When a linear axis is homed, or its motor stalls, the carriage runs gently against a soft stop at each end with 75 N. The stop is pushed by hand into a 2.5 mm hole in a flat aluminium face and must stay there without glue. At one end the hole goes through a 4 mm wall; at the other it is blind and 6 mm deep. The carriage's nose, 11 mm wide, has to touch 3 mm in front of the face. Below the hole's centre a steel rail leaves 4.2 mm of room. Some grease from the guide may reach it. 8000 a year.

Grease rules out natural rubber, so this is nitrile, pressed in a shut mould that parts at the seat.

The stem is 2.9 mm in a 2.5 mm hole, and the squeeze holds it. Squeezed rubber gets longer: 3.5 mm of stem becomes up to 3.5 × (2.9/2.5)² = 4.7 mm. The blind hole has room for that, and at the through hole it may come out behind. The tip tapers by 0.4 mm a side to start it by hand.

The head is 3 mm high, as the touching point asks, and 6 mm across, which clears the rail by 1.2 mm. It narrows toward the front and has a 0.8 mm rounded edge. The first contact is therefore small and soft, and the rubber has somewhere to bulge as the force rises.

The model, in CadQuery:

```python
"""Buffer. Seat at z = 0; the stem is squeezed into its hole."""

import cadquery as cq

BUFFER_D = 6
BUFFER_H = 3
BUFFER_STEM = 3.5
BUFFER_STEM_D = 2.9

stem = BUFFER_STEM_D / 2
buffer = (
    cq.Workplane("XZ")
    .polyline([
        (0, -BUFFER_STEM), (stem - 0.4, -BUFFER_STEM), (stem, 0.7 - BUFFER_STEM), (stem, 0), (BUFFER_D / 2, 0),
        (BUFFER_D / 2 - 0.4, BUFFER_H), (0, BUFFER_H),
    ])
    .close()
    .revolve(360, (0, 0, 0), (0, 1, 0))
    .edges(">Z")
    .fillet(0.8)
)

result = buffer
```
